In a hoist gearbox this shaft takes torque from its wheel and passes it to the next stage. Stations are measured from the gearbox's mounting face.

- Carries a wheel with a 28 mm bore and an 8 x 7 x 18 key, at 32 to 54 mm; a spacer fills the gap to the front bearing
- Drives a wheel of 59 teeth, module 2, 23.7° right hand, at 84 to 114 mm, on an axis 83 mm away
- Two taper roller bearings, bore 25, width 16.25, with their outer faces at 12 and 146 mm
- 62 N m at 460 rpm, both directions, with frequent starts
- Splashed with gear oil
- 2,000 a year

The centres fix the pinion: 2 x 83 x cos 23.7° / 2 = 76 teeth in all, less 59 leaves 17, left hand. Its root is 32.1 mm across. A separate pinion keyed on a 25 mm shaft would keep only 16.1 - 12.5 - 3.3 = 0.3 mm over the keyway, so the teeth are cut in the shaft itself.

The tooth force is 2 x 62 / 0.0371 = 3,340 N. 16MnCr5, case hardened, gives hard flanks over a tough core.

The pinion is 34 mm wide, 2 mm more than the wheel at each end, so the full face meshes despite small errors of position. Necks of 31.5 mm on both sides lie below the tooth root and let the hob run out. The front neck is also the wheel's shoulder.

The wheel seat is 28.04 mm for a press fit, and the bearing seats are 25.025 mm. Undercuts 2 mm wide let the grinding wheel reach the shoulders.

The part in FreeCAD (millimetres):

```python
"""First pinion shaft."""

import math

import FreeCAD as App
import Part
from FreeCAD import Vector

PRESS = 0.04
N6 = 0.025
BREAK, RELIEF_WIDTH, RELIEF_DEPTH = 0.5, 2, 0.3  # chamfer of turned edges; undercut at ground shoulders
LOW_STEP = 2.5
CENTRES = 65, 83, 114
BACKLASH = 0.04  # taken off each tooth, in modules
AXIS = Vector(0, 0, 1)


class Teeth:
    def __init__(self, module, count, helix, start, end, backlash=BACKLASH):
        self.module, self.count, self.helix = module, count, helix
        self.start, self.end, self.backlash = start, end, backlash


def stage(module, pinion, wheel, centres, hand, start, end, backlash=BACKLASH):
    """Pinion and wheel of one stage; the helix makes up the centre distance, and the pinion is the wider."""
    helix = hand * math.degrees(math.acos(module * (pinion + wheel) / 2 / centres))
    return Teeth(module, pinion, helix, start - 2, end + 2, backlash), Teeth(module, wheel, -helix, start, end, backlash)


def pitch_diameter(teeth):
    return teeth.module * teeth.count / math.cos(math.radians(teeth.helix))


def tip_diameter(teeth):
    return pitch_diameter(teeth) + 2 * teeth.module


PINION_1, WHEEL_1 = stage(1.25, 24, 73, CENTRES[0], 1, 32, 54, 0.07)  # more backlash, as its centres depend on the motor's spigot
PINION_2, WHEEL_2 = stage(2, 17, 59, CENTRES[1], -1, 84, 114)  # the wheel shares the next shaft with a pinion of the same lead, so the thrusts on that shaft cancel
SMALL_BORE, SMALL_WIDTH = 25, 16.25  # 30205
KEY_SHAFT, KEY_WIDTH, KEY_HEIGHT, KEY_LENGTH, KEY_DEPTH, KEY_AT = 28, 8, 7, 18, 4, 42.5  # DIN 6885 A: depth in shaft, station
SMALL_SEAT = 12
REAR_CUP = 146
SHAFT_END = REAR_CUP - 1
FIRST_SHAFT = SMALL_SEAT + 1, [
    (SMALL_BORE + N6, WHEEL_1.start + BREAK, True), (KEY_SHAFT + PRESS, WHEEL_1.end, True), (31.5, PINION_2.start, False),
    (tip_diameter(PINION_2), PINION_2.end, False), (31.5, REAR_CUP - SMALL_WIDTH, False), (SMALL_BORE + N6, SHAFT_END, True)]


def polar(radius, angle):
    return Vector(radius * math.cos(math.radians(angle)), radius * math.sin(math.radians(angle)), 0)


def turned(*points):
    """The solid of revolution of an outline of (radius, z)."""
    corners = [Vector(r, 0, z) for r, z in points]
    return Part.Face(Part.makePolygon(corners + corners[:1])).revolve(Vector(), AXIS, 360)


def ring(bore, outer, start, end):
    return turned((bore / 2, start), (outer / 2, start), (outer / 2, end), (bore / 2, end))


def tooth_flank(teeth, angle=20):
    """Points (radius, half the tooth's angle) of an involute flank, from the root to just past the tip."""
    pitch = pitch_diameter(teeth) / 2
    across = math.atan(math.tan(math.radians(angle)) / math.cos(math.radians(teeth.helix)))
    tip, root = pitch + 1.15 * teeth.module, pitch - 1.25 * teeth.module
    half = (math.pi / 2 - teeth.backlash) / teeth.count + math.tan(across) - across
    radii = [root + (tip - root) * k / 5 for k in range(6)]
    rolls = [math.acos(min(1, pitch * math.cos(across) / r)) for r in radii]
    return [(r, math.degrees(half - math.tan(roll) + roll)) for r, roll in zip(radii, rolls)]


def spline(points):
    curve = Part.BSplineCurve()
    curve.interpolate(points)
    return curve.toShape()


def twisted(wire, length, twist):
    """A closed wire drawn out along z while it turns; at half length it lies as given."""
    guide = Part.makeHelix(abs(360 / twist) * length, length, 1, 0, twist < 0)
    pipe = Part.BRepOffsetAPI.MakePipeShell(Part.makePolygon([Vector(), Vector(0, 0, length)]))
    pipe.setAuxiliarySpine(guide, True, 0)
    pipe.add(wire.rotated(Vector(), AXIS, -twist / 2))
    pipe.build()
    pipe.makeSolid()
    return pipe.shape()


def toothed(teeth, flank):
    """A solid gear on z = 0, with a tooth on +x at half width."""
    step, width = 360 / teeth.count, teeth.end - teeth.start
    (root, foot), (tip, crest) = flank[0], flank[-1]
    tooth = [
        spline([polar(r, -a) for r, a in flank]),
        Part.Arc(polar(tip, -crest), polar(tip, 0), polar(tip, crest)).toShape(),
        spline([polar(r, a) for r, a in reversed(flank)]),
        Part.Arc(polar(root, foot), polar(root, step / 2), polar(root, step - foot)).toShape(),
    ]
    wire = Part.Wire([edge.rotated(Vector(), AXIS, k * step) for k in range(teeth.count) for edge in tooth])
    twist = math.degrees(2 * width * math.tan(math.radians(teeth.helix)) / pitch_diameter(teeth))
    return twisted(wire, width, twist)


def shaft_outline(start, steps):
    """(radius, station) along a stepped shaft, its outer corners broken."""
    radii, points = [0] + [d / 2 for d, _, _ in steps] + [0], []
    for before, after, (d, end, _) in zip(radii, radii[2:], steps):
        foot, radius = d / 2 - BREAK, d / 2
        points += [(foot, start), (radius, start + BREAK)] if before < foot else [(radius, start)]
        points += [(radius, end - BREAK), (foot, end)] if after < foot else [(radius, end)]
        start = end
    return points


def shaft_grooves(steps):
    """(diameter, from, to) of the undercuts at ground shoulders."""
    grooves = []
    for (before, at, ground_before), (after, _, ground_after) in zip(steps, steps[1:]):
        if ground_before and before + LOW_STEP < after:
            grooves.append((round(before) - 2 * RELIEF_DEPTH, at - RELIEF_WIDTH, at))
        if ground_after and after + LOW_STEP < before:
            grooves.append((round(after) - 2 * RELIEF_DEPTH, at, at + RELIEF_WIDTH))
    return grooves


def keyway():
    """The round-ended slot of the key on the +x side, from its floor outwards."""
    x, y, z = KEY_SHAFT / 2 - KEY_DEPTH, KEY_WIDTH / 2, (KEY_LENGTH - KEY_WIDTH) / 2
    low, high = KEY_AT - z, KEY_AT + z
    outline = Part.Wire([
        Part.makeLine(Vector(x, -y, low), Vector(x, -y, high)),
        Part.Arc(Vector(x, -y, high), Vector(x, 0, high + y), Vector(x, y, high)).toShape(),
        Part.makeLine(Vector(x, y, high), Vector(x, y, low)),
        Part.Arc(Vector(x, y, low), Vector(x, 0, low - y), Vector(x, -y, low)).toShape(),
    ])
    return Part.Face(outline).extrude(Vector(KEY_HEIGHT, 0, 0))


shaft = FIRST_SHAFT
teeth = PINION_2

outline = shaft_outline(*shaft)
part = turned((0, outline[0][1]), *outline, (0, outline[-1][1]))
part = part.rotated(Vector(), AXIS, 180 / teeth.count)  # the seam meets the chamfered tooth ends in a gap
for diameter, start, end in shaft_grooves(shaft[1]):
    part = part.cut(ring(diameter, diameter + 6, start, end))
part = part.cut(keyway())

flank = tooth_flank(teeth)
gaps = ring(0, 2 * flank[-1][0] - 0.2, 0, teeth.end - teeth.start).cut(toothed(teeth, flank))
part = part.cut(gaps.translated(Vector(0, 0, teeth.start)))

result = part.removeSplitter()
Part.show(result)
```
